A micro linear servo turns this screw at about 19,100 rpm to drive a plastic slider. Lengths run rearward from the front bearing's outer face.

- Front bearing, 1 × 3 × 1 mm, from 0 to 1 mm, inner ring 1.55 mm outside. It alone locates the screw, both ways, and is slipped on from the rear.
- Slider thread M1 × 0.25 right hand, used from 1.9 to 17.8 mm. The screw winds into it tail first, and whatever lies behind the thread must pass its 0.75 mm core hole.
- A collar of 0.75 mm bore is bonded on behind, against a stop at 18.5 mm, and reaches 21.4 mm.
- A gear wheel with a blind 0.81 mm bore, 0.95 mm deep, presses on in front; its hub stops at −0.35 mm. The rear tip must be free to rest on an anvil meanwhile.
- At stall: 1.8 N thrust, 0.47 N mm torque, 4.4 N mm bending.
- Yearly need: 100,000.

The part is 24 mm long and about 1 mm thick, which is awkward to turn in quantity. It is made like a pin instead, from 0.84 mm C10C wire, the diameter from which an M1 × 0.25 thread is rolled.

Only two places are upset. The flange, 1.5 × 0.35 mm, pushes on the bearing's inner ring and stays inside its 1.55 mm, and it also stops the wheel's hub. The journal behind it is 0.98 mm, a slip fit for a bonded bearing.

The thread runs from 1.5 to 18.5 mm and covers all the slider's travel. At its 0.69 mm root, 4.4 N mm gives about 137 MPa. Behind it the tail is ground to 0.72 mm, so it passes the slider's core hole, and the thread's end is the collar's stop. The tail runs to 22.8 mm, which leaves 1.4 mm beyond the collar for the anvil. In front, 0.9 mm of wire is knurled for the wheel.

The part in FreeCAD (millimetres):

```python
"""Lead screw. Knurled end for the wheel, flange, journal, thread, and a plain tail for the collar."""

import FreeCAD as App
import Part
from FreeCAD import Vector

LEAD_IN = 0.1
BEARING_BORE = 1
BEARING_W = 1
THREAD_D = 1
STOCK_D = 0.84  # wire at the thread's rolling diameter; the crests rise to 0.98 and pass through the front bearing
KNURL_L, FLANGE_D, FLANGE_T = 0.9, 1.5, 0.35
JOURNAL_D = BEARING_BORE - 0.02  # bonded seat of the front bearing 681, which alone locates the screw, both ways
THREAD_START, THREAD_END = 1.5, 18.5
TAIL_D, TIP_R, SCREW_END = 0.72, 0.3, 22.8  # the tail is plain, and passes through the slider's 0.75 core hole


def turned(profile):
    """The half section of a round piece, from (radius, z) points."""
    points = [Vector(x, 0, z) for x, z in profile]
    return Part.Face(Part.makePolygon(points + points[:1]))


# the rolled thread and the knurl are drawn as plain cylinders
r, stock_r, tail_r, front = THREAD_D / 2, STOCK_D / 2, TAIL_D / 2, -FLANGE_T - KNURL_L
half = turned([(0, front), (stock_r - LEAD_IN, front), (stock_r, front + LEAD_IN), (stock_r, -FLANGE_T), (FLANGE_D / 2, -FLANGE_T), (FLANGE_D / 2, 0),
               (JOURNAL_D / 2, 0), (JOURNAL_D / 2, BEARING_W), (r, THREAD_START), (r, THREAD_END - LEAD_IN), (stock_r, THREAD_END),
               (tail_r, THREAD_END), (tail_r, SCREW_END), (0, SCREW_END)])
screw = half.revolve(Vector(0, 0, 0), Vector(0, 0, 1), 360)
screw = screw.makeFillet(TIP_R, [e for e in screw.Edges if e.CenterOfMass.z > SCREW_END - 0.01])

result = screw
Part.show(result)
```
